A steel wall separates the 690 V and 35 kV rooms of a substation. This is its half toward the end wall. Measure x from the seam with the other half, z from the floor.

- It reaches from the seam to the end wall's flange at x = 1,425, and from the floor to z = 2,363.
- 690 V side: cabinets stand flush against it up to x = 197.
- Same side: a control plate of about 45 kg hangs on four 4.8 mm tapping screws at x = 262 and 778, z = 538 and 1,738.
- Cables pass through a snap-in grommet for a 50 mm hole at (840, 278), and M20 glands with locknuts at (370, 358), (410, 358), (450, 358) and (732, 1,958).
- 35 kV side: a cable tray and a tie bar are welded on. Bare live metal starts 317 mm away, between z = 1,100 and 1,900, and needs 300 mm of air.
- 300 a year.

Cabinets stand flush on the 690 V side, so that face has to be flat. Both stiffening flanges therefore turn toward the 35 kV room. They are 40 mm deep, but lie at floor and roof, far above and below the live metal; the wall between them keeps its 317 mm.

The lower flange also gives a weld on the floor. The two upright edges are left plain, to butt against the other half and the end wall's flange.

DC01 sheet of 2 mm is laser-cut with all its holes, then folded. The control plate hangs with 45 × 9.81 / 4 = 110 N on each screw, which tapping screws in 3.8 mm pilot holes carry, so nobody has to hold nuts in the other room. The gland holes are 20.3 mm, clear for M20 with a locknut, and the grommet snaps into 50 mm. The sheet is painted after welding.

The model, in CadQuery:

```python
"""Partition."""

import cadquery as cq


def row(count, pitch, middle=0):
    return [middle + (k - (count - 1) / 2) * pitch for k in range(count)]


PILOT = 3.8
LENGTH = 2930
EAVES_Z = 2545
SOLE_T = 16
SKID_H = 160
SKID_TOP = SOLE_T + SKID_H
FLOOR_T = 6
FLOOR_Z = SKID_TOP + FLOOR_T
SKIN, WALL, WALL_R = 2, 40, 4  # sheet; depth and inside radius of the walls' folds
WALL_H = EAVES_Z - FLOOR_Z
DOOR_X, LEAF_W, MULLION_W, SERVICE_W = 210, 650, 200, 550
MULLION_X = DOOR_X + 2 * LEAF_W
JAMB_X = MULLION_X + MULLION_W + SERVICE_W
AUX_X = JAMB_X - SERVICE_W / 2
AUX_W = 480
AUX_Z = (620, 2020)
AUX_SCREWS = [(x, z) for x in row(2, AUX_W + 36) for z in row(2, 1200, sum(AUX_Z) / 2)]
CROSS_DUCT = (400, 40)
UPRIGHT_DUCT = (1380, 60)
DUCT_X = AUX_X - 30
UPRIGHT_X = DUCT_X + (CROSS_DUCT[0] + UPRIGHT_DUCT[1]) / 2
GROMMET_HOLE = 50
PARTITION_GROMMET = (AUX_X + 320, 460)
ENTRY_Z = 540
PARTITION_GLANDS = {"HV currents": (1835, ENTRY_Z), "mechanism": (1875, ENTRY_Z), "heater": (1915, ENTRY_Z), "HV door": (UPRIGHT_X + 12, 2140)}
SMALL_GLAND_HOLE = 20.3


def drill(d, points):
    """Cutters through the sheet at points (x, z)."""
    return cq.Workplane("XZ").pushPoints(points).circle(d / 2).extrude(-SKIN)


width = LENGTH / 2 - WALL

inside = (
    cq.Workplane("XY")
    .box(width, WALL - SKIN, WALL_H - 2 * SKIN, centered=False)
    .edges("|X and <Y")
    .fillet(WALL_R)
    .translate((0, SKIN, SKIN))
)

result = (
    cq.Workplane("XY")
    .box(width, WALL, WALL_H, centered=False)
    .edges("|X and <Y")
    .fillet(WALL_R + SKIN)
    .cut(inside)
    .cut(drill(PILOT, [(AUX_X + x - LENGTH / 2, z - FLOOR_Z) for x, z in AUX_SCREWS]))
    .cut(drill(GROMMET_HOLE, [(PARTITION_GROMMET[0] - LENGTH / 2, PARTITION_GROMMET[1] - FLOOR_Z)]))
    .cut(drill(SMALL_GLAND_HOLE, [(x - LENGTH / 2, z - FLOOR_Z) for x, z in PARTITION_GLANDS.values()]))
)
```
